Along the front of a welded steel table we need a ledge on which the shut guard comes to rest. Measure from the table's front face and its middle; the ledge is level with the table's top.

Two 20 mm rubber buffers land 30 mm out, at x -286 and 260. If the gas spring fails they bring about 45 N. The guard's front bar then lies 5 mm above the ledge, from 15 to 45 mm out.

The guard's air switch hangs from a block under the ledge, with M5 threads 22 mm out at x -94 and -60. The switch, 46 mm long, stands 32 to 49 mm out, and its roller must reach up to the bar.

The table's front face is 580 mm long and 55 mm deep, with a rounded top edge. A 60 mm wide ledge on the left side meets this one at the corner. Five a year.

An angle, folded from 5 mm S235, suits this: a 50 mm ledge and a 35 mm skirt that lies against the table's front face. The skirt keeps the long ledge straight and gives the weld something to hold. Its rounded bend meets the table's rounded edge in a groove, which takes the upper weld.

The buffers' 45 N on a 30 mm lever hardly loads it, so 5 mm is chosen for welding and for a proper countersink.

The switch gets a notch in the front edge, 50 mm wide and 19 mm deep, for its roller to come up through. The two M5 holes behind it are countersunk, because the bar lies only 5 mm above, and an M5 cap head alone is 5 mm high.

The left end is mitred to the side ledge, and the free corner is rounded to 4 mm. The piece is laser cut, folded, drilled, welded on and painted with the table.

The part in OpenSCAD (millimetres):

```openscad
// Front rim.

$fn = 96;
eps = 0.01;

CLEAR = 5.5;  // M5
SUNK_HEAD = 2.24;  // ISO 10642, times the thread
TABLE_L = 580;
TABLE_FRONT = -225;
RIM_T = 5;
RIM_SKIRT = 35;
RIM_LEFT = -350;
RIM_FRONT = -275;
RIM_RIGHT = 292;
NOTCH_X = -77;
NOTCH_L = 50;
NOTCH_Y = -256;
MOUNT_SCREW_D = 5;
MOUNT_SCREW_X = 17;
MOUNT_Y = -247;
CORNER_R = 4;
NOTCH_R = 2;

width = TABLE_FRONT - RIM_FRONT;
mitre = -TABLE_L / 2 - 2 * RIM_T;

function arc(centre, r, from, to, steps = $fn / 4) =
    [for (i = [0:steps]) let (a = from + (to - from) * i / steps) centre + r * [cos(a), sin(a)]];

// A rim's section: its top reaches out by width, its skirt hangs at 0.
module angle_section(width) {
    bend = [-2 * RIM_T, -2 * RIM_T];
    polygon(concat(
        [[-width, 0]],
        arc(bend, 2 * RIM_T, 90, 0),
        [[0, -RIM_SKIRT], [-RIM_T, -RIM_SKIRT]],
        arc(bend, RIM_T, 0, 90),
        [[-width, -RIM_T]]
    ));
}

module front_mitre() {
    polygon([
        [mitre + eps, -2 * RIM_T],
        [mitre, -2 * RIM_T],
        [RIM_LEFT + 1.5, RIM_FRONT + 1.5 - TABLE_FRONT],
        [RIM_LEFT + 5, -width],
        [mitre + eps, -width]
    ]);
}

// What rounds the front right corner.
module corner_cut() {
    difference() {
        translate([RIM_RIGHT - CORNER_R, -width - eps])
            square(CORNER_R + eps);
        translate([RIM_RIGHT - CORNER_R, -width + CORNER_R])
            circle(CORNER_R);
    }
}

module notch() {
    y0 = -width - 5;
    translate([NOTCH_X - NOTCH_L / 2, y0])
        offset(NOTCH_R) offset(delta = -NOTCH_R)
            square([NOTCH_L, NOTCH_Y - TABLE_FRONT - y0]);
}

// A clearance hole down from z = 0, sunk for the screw's head.
module sunk_hole() {
    sink = SUNK_HEAD * MOUNT_SCREW_D + 0.2;
    cone_h = (sink - CLEAR) / 2;
    translate([0, 0, -RIM_T - 0.5])
        cylinder(d = CLEAR, h = RIM_T + 0.5 + eps);
    translate([0, 0, -cone_h])
        cylinder(r1 = CLEAR / 2, r2 = sink / 2 + eps, h = cone_h + eps);
}

difference() {
    union() {
        translate([mitre, 0, 0])
            rotate([90, 0, 90])
                linear_extrude(RIM_RIGHT - mitre)
                    angle_section(width);
        translate([0, 0, -RIM_T])
            linear_extrude(RIM_T)
                front_mitre();
    }
    translate([0, 0, -RIM_T - eps])
        linear_extrude(RIM_T + 2 * eps) {
            corner_cut();
            notch();
        }
    for (a = [-1, 1])
        translate([NOTCH_X + a * MOUNT_SCREW_X, MOUNT_Y - TABLE_FRONT, 0])
            sunk_hole();
}
```
